Background: this pin keeps a valve's handwheel from turning while air does the work. A spring pushes it into a hole in the fixed part behind the wheel; a knob pulls it out.

Distances are from the seat of the barrel that guides it, plus toward the user.
- Barrel: bore 6.1 mm from −15.5 to +8.5 mm, then a 3.2 mm hole out to +17.5 mm.
- Fixed part: face at −16.5 mm; hole 6.5 mm wide, 5 mm deep.
- Spring: 4.6 mm inside, 5.8 mm outside, to sit between −7.5 and +8.5 mm when locked.
- Knob: M3 thread 7.5 mm deep, its underside at +12.5 mm when locked.
- Travel: stopped after 5.5 mm, before the spring is crushed.
- Side load at the tip: 600 N, from a user forcing the wheel.
- Damp, seldom greased. One per valve, 3,000 a year.

One turned piece with three diameters does everything. I choose 17-4PH because the tip must not burr or rust, or it would stick in its hole.

The back is 5.96 mm, a close slide in the barrel. Its tip reaches −20 mm: 3.5 mm into the hole and 1.5 mm off its floor. A 600 N side load shears it at 600 / 27.9 = 22 MPa. Bending counts for more: the tip stands 4.5 mm out of the barrel, which gives 600 × 4.5 / 20.8 = 130 MPa, still far below the yield of 17-4PH. The end is chamfered so that it finds the hole as the wheel comes round.

At −7.5 mm the pin steps down to 4.2 mm, which makes the spring's seat and guides its inside. This middle part ends at +3 mm. Pulled back, its shoulder meets the end of the barrel's bore after exactly 5.5 mm, so the spring is never the stop.

The front is 3 mm, passes the barrel's small hole and ends at +18.5 mm, with 6 mm of M3 thread in the knob.

CAD program (OpenSCAD, mm):

```openscad
// Lock pin.

$fn = 96;

LOCK_L = 17.5;
LOCK_LIFT = 5.5;
LOCK_TIP = -20;
LOCK_SPRING = [-7.5, 8.5];

LOCK_PIN_END = LOCK_L + 1;

// Corners (radius, height)
LOCK_PIN_PROFILE = [
    [2.4, LOCK_TIP],
    [2.98, LOCK_TIP + 0.6],
    [2.98, LOCK_SPRING[0]],
    [2.1, LOCK_SPRING[0]],
    [2.1, LOCK_SPRING[1] - LOCK_LIFT],
    [1.5, LOCK_SPRING[1] - LOCK_LIFT],
    [1.5, LOCK_PIN_END - 0.4],
    [1.1, LOCK_PIN_END]
];

module pin() {
    rotate_extrude()
        polygon(concat([[0, LOCK_TIP]], LOCK_PIN_PROFILE, [[0, LOCK_PIN_END]]));
}

pin();
```
